The last bending link of a welding robot hangs in a fork and houses the motor that twists the tool. The datum is the bend axis, along y, in the fork's middle; x points to the tool.

- Fork: cheeks at y ±36, throat 90 mm behind the axis.
- Left: the gear's output face at y 22, 44 mm pilot, six M5 × 20 on a 30 mm circle, 4 mm pin at x 15. Its 60 mm case starts at y 27 and stands still.
- Right: a hollow pivot seated at y −31, with a 45 mm spigot 7 mm long, four M3 on a 52 mm circle and a 4 mm pin at x 26. Leads enter through it.
- Front: the tool drive's adapter at x 152, centred at z 20; 62 mm spigot, four M4 on a 76 mm circle. Its 40 mm square motor reaches back to x 42 with its plugs.
- Bending torque 56 N m at peak.
- 1,500 a year, near the arc.

The motor lies along the tool's axis, so the link becomes a barrel with a hub across its rear. I sand-cast it in A356 round one core. Aluminium matters here, since the bend, roll and elbow drives all carry this part.

The hub is 66 mm wide and leaves 3 mm to each cheek. The barrel grows from the hub to 87 mm at the nose, where the adapter's screw circle of 76 mm sets the size. Its wall is about 5.5 mm.

The gear's screws can only be driven from the opposite side. A way of 43 mm diameter therefore runs in from the right, up to the 12 mm wall on which their heads and washers bear. The pivot then closes it, and the motor's leads use the same way.

On the left a 63 mm recess clears the standing gear case by 1.5 mm. Pilots centre gear, pivot and adapter, and a pin at gear and pivot sets the angle.

The part in build123d (millimetres):

```python
"""Wrist body."""

import functools
import math
from bisect import bisect
from itertools import accumulate
from typing import NamedTuple
from build123d import *

X, Y, Z = Vector(1, 0, 0), Vector(0, 1, 0), Vector(0, 0, 1)
CUT = Mode.SUBTRACT
PITCH = {3: 0.5, 4: 0.7, 5: 0.8, 6: 1.0, 8: 1.25, 10: 1.5, 12: 1.75, 16: 2.0}
TAP_DRILL = {3: 2.5, 4: 3.3, 5: 4.2, 6: 5, 8: 6.8, 10: 8.5, 12: 10.2, 16: 14}
CLEARANCE = {3: 3.4, 4: 4.5, 5: 5.5, 6: 6.6, 8: 9, 10: 11, 12: 13.5, 16: 18}
COUNTERBORE = {3: 6.5, 4: 8, 5: 10, 6: 11, 8: 15, 10: 18, 12: 20, 16: 33}
WASHER = {5: (5.3, 10, 1), 6: (6.4, 12, 1.6), 8: (8.4, 16, 1.6), 10: (10.5, 20, 2)}  # ISO 7089, 300 HV, captive under the heads that bear on cast aluminium
PRESS = 0.02  # of the diameter, between a ring or dowel and the seat that it is pressed or glued into
LEAD = 0.5  # lead-in chamfer of bores and shaft ends
DRAFT = 1.5  # of castings and mouldings


def face(at, normal):
    """The plane through a point whose z is the normal."""
    return Plane(at, x_dir=Y if abs(normal.X) > 0.9 else X, z_dir=normal)


def circle_of(pcd, count, start=0):
    return [(pcd / 2 * math.cos(a), pcd / 2 * math.sin(a)) for a in (math.radians(start + 360 * k / count) for k in range(count))]


class Screws(NamedTuple):
    """A set of screws. The plane is the face where the thread begins, with z toward the heads."""
    joint: Plane
    spots: list
    size: int
    grip: float
    length: float
    through: float = 0  # the wall, where the holes are not blind
    washer: bool = False  # it is part of the grip

    @property
    def seat(self):
        return self.grip - (WASHER[self.size][2] if self.washer else 0)

    @property
    def counterbore(self):
        return WASHER[self.size][1] + 1 if self.washer else COUNTERBORE[self.size]

    def on_washers(self, washer=True):
        return self._replace(grip=self.grip + WASHER[self.size][2], washer=True) if washer else self

    @property
    def thread(self):
        return math.ceil(self.length - self.grip + 1.5 * PITCH[self.size] + 0.3)

    @property
    def drilled(self):
        return self.thread + 3 * PITCH[self.size]

    def moved(self, place):
        return self._replace(joint=Plane(place * self.joint.location))

    def places(self, height=0):
        return [self.joint.location * Pos(u, v, height) for u, v in self.spots]


class Seat(NamedTuple):
    """A stepped bore, sunk from a plane whose z points out of the metal: (diameter, depth) from the mouth in."""
    mouth: Plane
    steps: list


class Wave(NamedTuple):
    """A strain-wave gear unit with a crossed roller bearing: z = 0 is its hub's face, and z points to its flange."""
    flange: float
    body: float
    hub: float
    length: float
    ear: float  # where the flange begins
    bore: float
    generator: float
    ratio: int
    case_bolts: tuple  # circle, count, size, length
    hub_bolts: tuple  # circle, count, size, wall, length, washers

    def case_screws(self, heads):
        pcd, count, size, length = self.case_bolts
        return Screws(face((0, 0, self.ear if heads > 0 else self.length), Z * heads), circle_of(pcd, count, 180 / count), size, self.length - self.ear, length)

    @property
    def hub_screws(self):
        pcd, count, size, wall, length, washer = self.hub_bolts
        return Screws(face((0, 0, 0), -Z), circle_of(pcd, count, 180 / count), size, wall, length).on_washers(washer)

    @property
    def dowel(self):
        return Pos(self.hub_bolts[0] / 2, 0, 0)


BARREL_RISE = 20
SW5 = Wave(79, 60, 44, 32, 25, 0, 38, 80, (71, 6, 4, 14), (30, 6, 5, 12, 20, True))
WAVE_DOWEL = (4, 10)
DOWEL_PLAY = 2
FLIP = Rot(180, 0, 0)
GEAR5 = face((0, 22, 0), Y)
PIVOT_BEARING = (60, 78, 10)
PIVOT = face((0, -31, 0), -Y)  # on the wrist body
PIVOT_SPIGOT = (45, 7)
PIVOT_FLANGE = (88, 17.5, 20.5)
PIVOT_SCREWS, PIVOT_DOWEL = Screws(Plane.XY, circle_of(52, 4, 45), 3, PIVOT_FLANGE[1], 25), Pos(26, 0)
KNUCKLE_R, KNUCKLE_Y, BARREL_END, BARREL_D = 40, 33, 152, 86
BARREL = [(x, -top, -bottom, -half, half, n, 0) for x, bottom, top, half, n in (
    (-36, -10, 50, 26, 2.4), (0, -15, 57, 29, 2.6), (40, -20, 61, 31.5, 2.7), (66, -22, 62, 33.5, 2.6), (100, -22.5, 62.5, 41, 2.1), (BARREL_END - 14, -22.5, 62.5, 42.5, 2))]
BARREL_WALL, BARREL_MOUTH, PIVOT_CORE = 5.5, 58, 38
KNUCKLE_SEATS = [Seat(face((0, KNUCKLE_Y, 0), Y), [(SW5.body + 3, 8), (SW5.hub, 11)]), Seat(face((0, -KNUCKLE_Y, 0), -Y), [(PIVOT_BEARING[0] + 2, KNUCKLE_Y + PIVOT.origin.Y), (PIVOT_SPIGOT[0], 10)])]
KNUCKLE_WAY = (43, 43)  # from the right, for the leads and the J5 hub screws: diameter, depth
NOSE = face((BARREL_END, 0, BARREL_RISE), X)
NOSE_SEAT = Seat(NOSE, [(62, 4)])
ADAPTER_T = 14
NOSE_PCD = 76
NOSE_SCREWS = Screws(Plane.XY, circle_of(NOSE_PCD, 4, 45), 4, ADAPTER_T + 8, 30)
LYING = Plane((0, 0, 0), x_dir=X, z_dir=Y)  # for rows that run along x and part across y


def section(x, y0, y1, z0, z1, n, mid, slope):
    """The outline across X at x: y0 to y1 wide at height mid, z0 to z1 high. n: 2 an ellipse, 6 nearly square. Both halves lean in by slope."""
    y, half, edges = (y0 + y1) / 2, (y1 - y0) / 2, []
    for high in (z1 - mid, z0 - mid):
        lean = min(slope * abs(high), 0.6 * half)
        turns = [k * math.pi / 400 for k in range(401)]
        rise = [abs(math.sin(t)) ** (2 / n) if 0 < k < 400 else 0 for k, t in enumerate(turns)]
        fine = [Vector(x, y + (half - lean * r) * math.copysign(abs(math.cos(t)) ** (2 / n), math.cos(t)), mid + high * r) for t, r in zip(turns, rise)]
        run = [0, *accumulate((b - a).length for a, b in zip(fine, fine[1:]))]
        spots = [(bisect(run, s := run[-1] * k / 12) - 1, s) for k in range(1, 12)]
        points = [fine[0], *(fine[i] + (fine[i + 1] - fine[i]) * ((s - run[i]) / (run[i + 1] - run[i])) for i, s in spots), fine[-1]]
        ways = [Vector(0, -lean, way * high).normalized() * (run[-1] / 12) for way in (1, -1)]
        edges.append(Edge.make_spline(points, ways, parameters=list(range(13)), scale=False))
    return Wire(edges)


def even(rows, count=14):
    """Rows at even steps, on curves that pass through the given ones and never overshoot them."""
    steps = [math.hypot(b[0] - a[0], max(abs(v - u) for u, v in zip(a[1:5], b[1:5]))) for a, b in zip(rows, rows[1:])]
    rates = [[(v - u) / h for u, v in zip(a, b)] for a, b, h in zip(rows, rows[1:], steps)]
    slopes = [rates[0], *([2 * p * q / (p + q) if p * q > 0 else 0 for p, q in zip(a, b)] for a, b in zip(rates, rates[1:])), rates[-1]]
    out = []
    for i in range(count):
        s, k = i * sum(steps) / (count - 1), 0
        while k < len(steps) - 1 and s > steps[k]:
            s, k = s - steps[k], k + 1
        t, h = s / steps[k], steps[k]
        out.append([(1 + 2 * t) * (1 - t) ** 2 * a + t * (1 - t) ** 2 * h * p + t * t * (3 - 2 * t) * b + t * t * (t - 1) * h * q for a, b, p, q in zip(rows[k], rows[k + 1], slopes[k], slopes[k + 1])])
    return out


def body(rows, at, wall=0, dome=0):
    """A smooth solid through rows (x, y0, y1, z0, z1, n, mid), or with wall the room inside it; dome rounds its start over that depth."""
    if wall:
        near = [(rows[max(k - 1, 0)], rows[min(k + 1, len(rows) - 1)]) for k in range(len(rows))]
        rows = [(r[0], *(r[i] + wall * math.hypot(1, (b[i] - a[i]) / (b[0] - a[0])) * (1 if i % 2 else -1) for i in range(1, 5)), *r[5:]) for r, (a, b) in zip(rows, near)]
    if dome:
        x, y0, y1, z0, z1, n, mid = rows[0]
        y = (y0 + y1) / 2
        rows = [*((x + wall + (dome - wall) * (1 - math.sqrt(1 - f * f)), y + (y0 - y) * f, y + (y1 - y) * f, z0 * f, z1 * f, n, mid) for f in (0.3, 0.5, 0.7, 0.85, 0.95, 1)), *rows[1:]]
    return Solid.make_loft([at * section(*r, math.tan(math.radians(DRAFT))) for r in even(rows, 22 if dome else 14)])


def turn(outline, at=Plane.XY, mode=Mode.ADD, rounds=0):
    """Revolves (radius, height) corners about the plane's z; rounds is a radius for all corners off the axis."""
    with BuildSketch(Plane(at.origin, at.x_dir, -at.y_dir)) as half:
        Polygon(*outline, align=None)
        if rounds:
            fillet([v for v in half.vertices() if v.X > 0.01], rounds)
    revolve(half.sketch, Axis(at.origin, at.z_dir), mode=mode)


def rod(d, z0, z1, at=Plane.XY, mode=Mode.ADD, bore=0):
    turn([(bore / 2, z0), (d / 2, z0), (d / 2, z1), (bore / 2, z1)], at, mode)


def barrel(r, y, edge=3):
    """The outline of a cast drum about y that parts at y = 0."""
    r0, r1 = (r - abs(end) * math.tan(math.radians(DRAFT)) for end in y)
    return [(0, y[0]), (r0, y[0]), (r, 0), (r1, y[1] - edge), (r1 - edge, y[1]), (0, y[1])]


def sink(seat, clear=0):
    """Cuts a seat with its lead-ins; clear opens its first diameter above the mouth."""
    outline, top = [(0, clear), *[(seat.steps[0][0] / 2 + LEAD, clear)] * bool(clear)], 0
    for d, depth in seat.steps:
        outline += [(d / 2 + LEAD, -top), (d / 2, -top - LEAD), (d / 2, -depth)]
        top = depth
    turn([*outline, (0, -top)], seat.mouth, CUT)


def cut_at(outline, places):
    with BuildPart() as cutter:
        turn(outline)
    add([cutter.part.moved(p) for p in places], mode=CUT)


def tap(screws, through=0):
    """Tapped holes, blind with the drill's point, or through a wall."""
    r, core, through = screws.size / 2, TAP_DRILL[screws.size] / 2, through or screws.through
    blind = [(r, -screws.thread), (core, -screws.thread), (core, -screws.drilled), (0, -screws.drilled - 0.6 * core)]
    cut_at([(0, 0), (r, 0), *([(r, -through), (0, -through)] if through else blind)], screws.places())


def clear(screws, sunk=0):
    """Clearance holes; sunk: counterbored from so far above the heads' seats."""
    r, wide, g = CLEARANCE[screws.size] / 2, screws.counterbore / 2, screws.seat
    cut_at([(0, 0), (r, 0), (r, g), *([(wide, g), (wide, g + sunk)] if sunk else []), (0, g + sunk)], screws.places())


def dowel_hole(place, d, depth):
    cut_at([(0, 0), (d / 2, 0), (d / 2, depth), (0, depth + 0.3 * d)], [place])


AXIS3 = face((0, 0, 0), Y)


@functools.cache
def wrist_outside():
    with BuildPart() as p:
        add(body(BARREL, LYING, dome=18))
        turn(barrel(KNUCKLE_R, (-KNUCKLE_Y, KNUCKLE_Y), 0.1)[:3] + [(KNUCKLE_R - 0.9, KNUCKLE_Y), (0, KNUCKLE_Y)], AXIS3)
        rod(BARREL_D + 1, -16, 0, NOSE)
    return p.part


@functools.cache
def wrist_room():
    """The J6 motor's room"""
    with BuildPart() as p:
        add(body(BARREL[1:], LYING, BARREL_WALL))
        rod(2 * KNUCKLE_R - 4, GEAR5.origin.Y - SW5.hub_screws.seat - 2, 40, AXIS3, CUT)
        rod(2 * KNUCKLE_R - 16, -40, -KNUCKLE_Y + 16, AXIS3, CUT)
        rod(2 * KNUCKLE_R + 20, -20, 0, NOSE, CUT)
        rod(BARREL_MOUTH, -30, 10, NOSE)
        rod(PIVOT_CORE, -KNUCKLE_Y - 10, GEAR5.origin.Y - SW5.hub_screws.seat - 3, AXIS3)
    return p.part


with BuildPart() as p:
    add(wrist_outside())
    add(wrist_room(), mode=CUT)
    for seat in (*KNUCKLE_SEATS, NOSE_SEAT):
        sink(seat)
    rod(KNUCKLE_WAY[0], -KNUCKLE_WAY[1], 0, KNUCKLE_SEATS[1].mouth, CUT)
    clear(SW5.hub_screws.moved(GEAR5.location))
    dowel_hole(GEAR5.location * SW5.dowel * FLIP, WAVE_DOWEL[0] - PRESS, WAVE_DOWEL[1] / 2)
    tap(NOSE_SCREWS.moved(NOSE.location))
    tap(PIVOT_SCREWS.moved(PIVOT.location))
    dowel_hole(PIVOT.location * PIVOT_DOWEL * FLIP, WAVE_DOWEL[0], WAVE_DOWEL[1] / 2 + DOWEL_PLAY)

result = p.part
```
